- Drives a steel track chain from a hydraulic hub.
- Chain: 117 mm pitch, bushings of 35 mm, 42 mm free between the links. The bushings must run on a radius of 217 mm, as at the idler.
- Hub: flange 255 mm across, its face 8 mm inward of the chain's middle; pilot 204 mm; twelve M12 bolts on a 232 mm circle, tightened to 115 N m.
- Torque: 3,740 N m working, 4,700 N m peak, both ways.
- Stones and packed mud; long life in rental use.
- Quantity: 400 a year.

That radius and pitch put 11.5 bushings round the wheel. So it has 23 gaps, and a bushing takes every second one. On the next turn the bushings fall into the others, which halves the wear on each gap.

The gaps have a radius of 18 mm for the 35 mm bushing, and open outward so that mud is pushed out. Peak pull is 4,700 / 0.217 = 21.7 kN. If one tooth takes it all, about 19.4 x 26 mm at the pitch line, the shear is 43 MPa. The rim is 30 mm wide, 6 mm clear of each link, and the tips narrow to 22 mm to find their way in.

The bolting ring is 16 mm thick, the web 12 mm. The bolts hold by friction: 12 x 48 kN x 0.12 = 69 kN, against 40.5 kN needed.

Sand casting in 42CrMo4 gives teeth and web at once. But sand needs taper and can be out by a millimetre, while the gaps are straight and leave the bushing only 0.5 mm all round. So the gaps are cast with 3 mm of stock. Gaps, bolting faces, pilot and holes are milled, and the teeth hardened.

The part in CadQuery (millimetres):

```python
"""Sprocket."""

import math
import cadquery as cq

PITCH = 117
TEETH, TOOTH_TIP_R, GAP_R, GAP_FLANK = 23, 229, 18, 28
SPROCKET_PAD_R, SPROCKET_WEB_R, SPROCKET_RIM_R = 138, 176, 190
SPROCKET_T, SPROCKET_WEB, SPROCKET_RIM, TOOTH_TIP_W = 16, 12, 30, 22
LINK_TURN = 720 / TEETH
PITCH_R = PITCH / 2 / math.sin(math.radians(LINK_TURN / 2))
SPROCKET_PILOT = 204
SPROCKET_PCD = 232
DRIVE_BOLTS = 12
CLEARANCE = {5: 5.5, 6: 6.6, 8: 9, 12: 13.5, 16: 17.5}


def sind(angle):
    return math.sin(math.radians(angle))


def cosd(angle):
    return math.cos(math.radians(angle))


def polar(r, angle, about=(0, 0)):
    return about[0] + r * cosd(angle), about[1] + r * sind(angle)


def sprocket_blank():
    """Half the section of the sprocket without its gaps, its bore chamfered by 1."""
    pad, bore = SPROCKET_T / 2, SPROCKET_PILOT / 2
    side = [
        (bore, pad - 1),
        (bore + 1, pad),
        (SPROCKET_PAD_R, pad),
        (SPROCKET_PAD_R + 4, SPROCKET_WEB / 2),
        (SPROCKET_WEB_R, SPROCKET_WEB / 2),
        (SPROCKET_RIM_R, SPROCKET_RIM / 2),
        (PITCH_R - GAP_R + 6, SPROCKET_RIM / 2),
        (TOOTH_TIP_R, TOOTH_TIP_W / 2),
    ]
    return side + [(r, -z) for r, z in side[::-1]]


def tooth_gap(radius=GAP_R):
    """A gap about its bushing, open toward +X."""
    root = polar(radius, 90 + GAP_FLANK)
    mouth = polar(36, GAP_FLANK, root)
    return (
        cq.Workplane("XY")
        .moveTo(*root)
        .lineTo(*mouth)
        .lineTo(mouth[0], -mouth[1])
        .lineTo(root[0], -root[1])
        .threePointArc((-radius, 0), root)
        .close()
        .extrude(SPROCKET_RIM, both=True)
    )


gap = tooth_gap().val()
gaps = (
    cq.Workplane("XY")
    .polarArray(PITCH_R, 0, 360, TEETH)
    .eachpoint(lambda loc: gap.moved(loc))
)
bolt_holes = (
    cq.Workplane("XY")
    .polarArray(SPROCKET_PCD / 2, 0, 360, DRIVE_BOLTS)
    .circle(CLEARANCE[12] / 2)
    .extrude(SPROCKET_RIM, both=True)
)

sprocket = (
    cq.Workplane("XZ")
    .polyline(sprocket_blank())
    .close()
    .revolve(360, (0, 0, 0), (0, 1, 0))
    .cut(gaps)
    .cut(bolt_holes)
)

result = sprocket
```
